Behind a motor's rear cap sit a sensor board and the shaft's turning tail, and they need a cover against paper debris to IP40: nothing 1 mm thick may get in, though fine dust still can. From the joint face, the board lies at 6 mm and reaches 25 mm from the axis; the tail's screw ends at 17.2 mm on the axis. The cap offers a rim 54.6 mm across and 1.8 high to centre on, and M3 threads at (−17, 27) and its three repeats at 90 degrees; the screws are 30 mm long with heads 5.6 across and 2.4 high. Eight leads leave rearwards through a grommet, made for a 10 mm hole in a 2 mm panel, 17 mm below the axis, with a cable tie just inside it. There is room for 66 mm square and 45 mm of length, but 8.5 mm screw heads on a 70 mm circle must pass the corners. Yearly need: 20,000.

The cover carries little load, so its form follows the room inside and the screws. It is die cast in A380 with 2 mm walls, which also suit the grommet's panel.

At 25 mm long it is 23 mm deep inside. That leaves 5.8 mm behind the tail's screw, and space beside the tail for the leads and their tie.

Each screw runs through a full-length boss. The bosses' inner faces lie on a 55 mm circle and fit round the cap's rim with 0.2 mm of play, so no turned register is needed. Notches 2.5 mm deep sink the 2.4 mm heads and leave 7.5 mm of screw for the cap's thread.

A 22.5 mm hole is long for a thin core pin. It is therefore cored 9.6 mm from each end, and the drill only opens the middle and sizes it to 3.4 mm. The corners are grooved to radius 30.5 for the mounting screws.

CAD program (FreeCAD, mm):

```python
"""Rear cover."""

import math
import FreeCAD as App
import Part
from FreeCAD import Vector

FRAME = 60
COVER_L = 25
SIDE_W, SHOULDER_R = 40, 3  # a flat side, over its two rounded shoulders
GROOVE_D, GROOVE_R = 61, 2  # floor and root of the corner grooves, which clear an M5 socket head
SCREW_X, SCREW_Y = SIDE_W / 2 - SHOULDER_R, FRAME / 2 - SHOULDER_R  # a screw runs down the middle of a shoulder
COVER_NOTCH_W, COVER_NOTCH_DEPTH = 7, 2.5
SCREW_CLEAR = 3.4
COVER_REGISTER = 55
OUTER_DRAFT = 0.8
CORE_DRAFT = 3
CAST_R = 0.8  # inside corners
COVER_WALL = 2
COVER_EDGE_R = 0.8
GROMMET_Y = -17
GROMMET_HOLE = 10


def polar(radius, angle):
    return radius * math.cos(math.radians(angle)), radius * math.sin(math.radians(angle))


def turned(point, angle):
    c, s = polar(1, angle)
    return point[0] * c - point[1] * s, point[0] * s + point[1] * c


def lean(height, draft):
    return height * math.tan(math.radians(draft))


def heading(start, end):
    return math.degrees(math.atan2(end[1] - start[1], end[0] - start[0]))


def ring(arcs, z):
    """A closed wire of four equal quarters, each a run of arcs (centre, radius, start, end) joined by lines."""
    runs = []
    for k in range(4):
        for centre, radius, start, end in arcs:
            sweep = (end - start + 180) % 360 - 180  # the short way round
            points = []
            for angle in (start, start + sweep / 2, start + sweep):
                dx, dy = polar(radius, angle)
                x, y = turned((centre[0] + dx, centre[1] + dy), 90 * k)
                points.append(Vector(x, y, z))
            runs.append(points)
    edges = []
    for run, following in zip(runs, runs[1:] + runs[:1]):
        edges.append(Part.Arc(*run).toShape())
        if run[2].distanceToPoint(following[0]) > 0.001:
            edges.append(Part.LineSegment(run[2], following[0]).toShape())
    return Part.Wire(edges)


COVER_SCREWS = [turned((-SCREW_X, SCREW_Y), 90 * k) for k in range(4)]


def frame_outline(wall=0, shoulder=SHOULDER_R):
    """The body's section, or the room that a wall leaves inside it: the arcs of one quarter."""
    near, far = SIDE_W / 2 - wall - shoulder, FRAME / 2 - wall - shoulder
    root_y = SIDE_W / 2 + GROOVE_R
    root_x = math.sqrt((GROOVE_D / 2 + GROOVE_R) ** 2 - root_y ** 2)
    a = heading((0, 0), (root_x, root_y))
    return [
        ((far, near), shoulder, 0, 90),
        ((root_x, root_y), GROOVE_R + wall, 270, 180 + a),
        ((0, 0), GROOVE_D / 2 - wall, a, 90 - a),
        ((root_y, root_x), GROOVE_R + wall, 270 - a, 180),
        ((near, far), shoulder, 0, 90),
    ]


def room_outline(inset=0):
    """An even wall, thickened to a boss behind each screw."""
    corner_r = 2
    _, root, *others = frame_outline(COVER_WALL + inset, 2 - inset)
    boss = (SCREW_Y, SCREW_X)
    boss_r = math.hypot(SCREW_X, SCREW_Y) - COVER_REGISTER / 2

    # centres of the fillets between the boss and the side, and the boss and the groove root
    reach = boss_r + corner_r
    root_reach = GROOVE_R + COVER_WALL + corner_r
    side_x = FRAME / 2 - COVER_WALL - corner_r
    side = (side_x, boss[1] - math.sqrt(reach ** 2 - (boss[0] - side_x) ** 2))
    gap = math.dist(boss, root[0])
    opening = math.degrees(math.acos((reach ** 2 + gap ** 2 - root_reach ** 2) / (2 * reach * gap)))
    dx, dy = polar(reach, heading(boss, root[0]) + opening)
    inner = (boss[0] + dx, boss[1] + dy)

    return [
        (side, corner_r - inset, 0, heading(side, boss)),
        (boss, boss_r + inset, heading(boss, side), heading(boss, inner)),
        (inner, corner_r - inset, heading(inner, boss), heading(inner, root[0])),
        (root[0], root[1], heading(root[0], inner), root[3]),
    ] + others


def notch_outline(width, z):
    """A notch for a screw head, open to the side."""
    x, y, r = -SCREW_X, SCREW_Y, width / 2
    end_y = SCREW_Y + COVER_NOTCH_W
    a, b = Vector(x - r, y, z), Vector(x + r, y, z)
    c, d = Vector(x + r, end_y, z), Vector(x - r, end_y, z)
    return Part.Wire([
        Part.Arc(a, Vector(x, y - r, z), b).toShape(),
        Part.LineSegment(b, c).toShape(),
        Part.LineSegment(c, d).toShape(),
        Part.LineSegment(d, a).toShape(),
    ])


def top_edges(shape, z):
    return [e for e in shape.Edges if e.CenterOfMass.z > z - 0.01]


# The cover as it leaves the die, which parts at its rim
inset = lean(COVER_L, OUTER_DRAFT)
casting = Part.makeLoft([ring(frame_outline(), 0), ring(frame_outline(inset, SHOULDER_R - inset), COVER_L)], True, True)
casting = casting.makeFillet(COVER_EDGE_R, top_edges(casting, COVER_L))

room_h = COVER_L - COVER_WALL
room = Part.makeLoft([ring(room_outline(), 0), ring(room_outline(lean(room_h, 1.3)), room_h)], True, True)
room = room.makeFillet(CAST_R, top_edges(room, room_h))

notch = Part.makeLoft([
    notch_outline(COVER_NOTCH_W - 2 * lean(COVER_NOTCH_DEPTH, CORE_DRAFT), COVER_L - COVER_NOTCH_DEPTH),
    notch_outline(COVER_NOTCH_W, COVER_L),
], True, True)
notches = [notch.rotated(Vector(0, 0, 0), Vector(0, 0, 1), 90 * k) for k in range(4)]

# for the grommet
grommet = Part.makeCone(GROMMET_HOLE / 2 + lean(COVER_WALL, CORE_DRAFT), GROMMET_HOLE / 2, COVER_WALL,
                        Vector(0, GROMMET_Y, COVER_L - COVER_WALL))

holes = [Part.makeCylinder(SCREW_CLEAR / 2, COVER_L + 2, Vector(x, y, -1)) for x, y in COVER_SCREWS]

cover = casting.cut(room)
for tool in notches + [grommet] + holes:
    cover = cover.cut(tool)

result = cover
Part.show(result)
```
